Behind a robot's elbow a servo motor sticks out, and it needs a housing that keeps out dust and splashes. Use the centre of the elbow's round rear face as datum.

- The rear face is Ø140, with a Ø131.9 register standing 3 mm out of it. Two M5 threads open in the register's end, 57 mm left and right of centre. A 1 mm rubber gasket lies on that end, to be squeezed to 0.8 mm.
- The motor's axis is 20.5 mm above the datum. Its body, 60 mm square with 16.5 mm chamfers on its four corners, reaches 47 mm back, and its Ø54 encoder 69 mm. Angled plugs hang under the motor, down to 34 mm below the datum, and their leads need room to bend.

Hoses brush past, so avoid sharp edges. It moves with the arm and carries only its own weight. It comes off whenever the motor is serviced. 300 a year.

The shape is a deep round cup that tapers to the rear. At 300 a year a sand casting on one core makes it without hard tooling, and A356 keeps it light on the moving arm.

The cup is 96 mm deep outside and 91 mm inside. That leaves 22 mm behind the encoder for the lead, and about 7 mm beside the motor. The taper follows the motor's steps and also lets the pattern draw.

Only the joint and the screw holes are machined. Its rim seats metal to metal on the elbow. A Ø132 register 3.8 mm deep then leaves exactly 0.8 mm for the gasket over the 3 mm spigot, however hard the screws are pulled.

Two long screws are enough on a register. Their heads sit in side pockets, on seats 42 mm behind the joint, so they don't catch a hose. Cast pillars round the screws keep the inside closed.

Left bare, the mouths of the pockets and the outer edge of the rim would be corners near a right angle, and a hose would chafe on them. So the pattern has a 2 mm radius round each pocket's mouth, and the rim gets a 0.4 mm chamfer after it is faced. The floor of each pocket runs into its walls with the same radius, so the rounding of the mouth has no break.

The part in FreeCAD (millimetres):

```python
"""Tail cover: the motor's housing behind the elbow. The origin is the centre of the elbow's rear face; +Z points to the rear, and X runs left to right."""

import math
import FreeCAD as App
import Part
from FreeCAD import Vector

ORIGIN, Z_AXIS = Vector(0, 0, 0), Vector(0, 0, 1)


def chain(points):
    """The outline in the XZ plane through the corners (x, z, radius), each rounded by its radius if it has one."""
    places = [Vector(p[0], 0, p[1]) for p in points]
    ends, arcs = [], []
    for k, here in enumerate(places):
        radius = points[k][2] if len(points[k]) > 2 else 0
        if not radius:
            ends.append((here, here))
            arcs.append(None)
            continue
        come = (here - places[k - 1]).normalize()
        go = (places[(k + 1) % len(places)] - here).normalize()
        half = come.getAngle(go) / 2
        reach = radius * math.tan(half)
        middle = here + (go - come).normalize() * (radius / math.cos(half) - radius)
        start, end = here - come * reach, here + go * reach
        ends.append((start, end))
        arcs.append(Part.Arc(start, middle, end).toShape())
    edges = []
    for k, arc in enumerate(arcs):
        if arc:
            edges.append(arc)
        edges.append(Part.LineSegment(ends[k][1], ends[(k + 1) % len(ends)][0]).toShape())
    return Part.Wire(edges)


def barrel(profile):
    """A round body about Z, from a half section of (radius, height, corner radius)."""
    return Part.Face(chain(profile)).revolve(ORIGIN, Z_AXIS, 360)


def sharp_edges(body):
    """The edges where two faces meet at a corner."""
    edges = []
    for edge in body.Edges:
        sides = [side for side in body.Faces if any(edge.isSame(other) for other in side.Edges)]
        if len(sides) != 2:
            continue
        middle = edge.valueAt((edge.FirstParameter + edge.LastParameter) / 2)
        a, b = [side.normalAt(*side.Surface.parameter(middle)) for side in sides]
        if a.dot(b) < 0.97:
            edges.append(edge)
    return edges


STOCK = 3  # machining stock on castings
LEAD = 0.5  # lead-in chamfer
SEAL_GAP = 0.8
TAIL_R = 70
TAIL_MOUTH = 61
TAIL_SPIGOT, TAIL_AT = 132, [(-57, 0), (57, 0)]
TAIL_COVER = [(0, -STOCK), (TAIL_R + 0.3, -STOCK), (68, 38, 160), (53, 95, 9), (0, 96)]
TAIL_COVER_ROOM = [(0, -STOCK), (TAIL_MOUTH, -STOCK), (TAIL_MOUTH, 7, 3), (63.2, 12, 3), (62.3, 37, 150), (49, 90, 6), (0, 91)]
TAIL_SEAT = 42
POCKET_EDGE = 2  # radius round the mouths of the screw pockets, where hoses brush past, and round their floors


def screw_pocket():
    """The right screw pocket: a drafted slot that runs out through the side, with a round edge at its floor."""
    x, length = TAIL_AT[1][0], 29
    floor, top = TAIL_SEAT + 2, 100
    r_top = 15 / 2
    r_floor = r_top - (top - floor) * math.tan(math.radians(1.2))
    end = Part.makeCone(r_floor, r_top, top - floor, Vector(x, 0, floor), Z_AXIS, 180)
    end = end.rotated(Vector(x, 0, floor), Z_AXIS, 90)
    outline = Part.makePolygon([
        Vector(x, -r_floor, floor),
        Vector(x, r_floor, floor),
        Vector(x, r_top, top),
        Vector(x, -r_top, top),
        Vector(x, -r_floor, floor),
    ])
    pocket = Part.Face(outline).extrude(Vector(length, 0, 0)).fuse(end).removeSplitter()
    edges = [e for e in pocket.Edges if abs(e.CenterOfMass.z - floor) < 0.001 and e.CenterOfMass.x < x + length - 0.001]
    return pocket.makeFillet(POCKET_EDGE, edges)


def tail_cover_skin():
    skin = barrel(TAIL_COVER).rotated(ORIGIN, Z_AXIS, 90)  # its seam lies clear of the pockets
    pocket = screw_pocket()
    skin = skin.cut([pocket, pocket.rotated(ORIGIN, Z_AXIS, 180)])
    mouths = [e for e in sharp_edges(skin) if e.CenterOfMass.z > 0]
    return skin.makeFillet(POCKET_EDGE, mouths)  # the pockets' mouths


def tail_cover_room():
    post = barrel([(0, -STOCK), (8, -STOCK), (8, 30, 6), (11.5, 38, 6), (12.5, 95), (0, 95)])
    return barrel(TAIL_COVER_ROOM).cut([post.translated(Vector(x, y, 0)) for x, y in TAIL_AT])


cover = tail_cover_skin().cut(tail_cover_room())

# joint face
cover = cover.cut(Part.makeCylinder(156 / 2, STOCK, Vector(0, 0, -STOCK)))

# rim edge: it passes clear of the cast wall, and takes a 0.4 chamfer off its edge
rim = TAIL_R + 0.2
cover = cover.cut(barrel([(rim - LEAD, 0), (156 / 2, 0), (156 / 2, 1), (rim, 1), (rim, LEAD)]))

# register
register = TAIL_SPIGOT / 2
cover = cover.cut(barrel([(0, 0), (register + LEAD, 0), (register, LEAD), (register, 3 + SEAL_GAP), (0, 3 + SEAL_GAP)]))

# screws
for x, y in TAIL_AT:
    cover = cover.cut(Part.makeCylinder(5.5 / 2, TAIL_SEAT - 3 + 1, Vector(x, y, 3)))
    cover = cover.cut(Part.makeCylinder(11 / 2, 3, Vector(x, y, TAIL_SEAT)))

result = cover
Part.show(result)
```
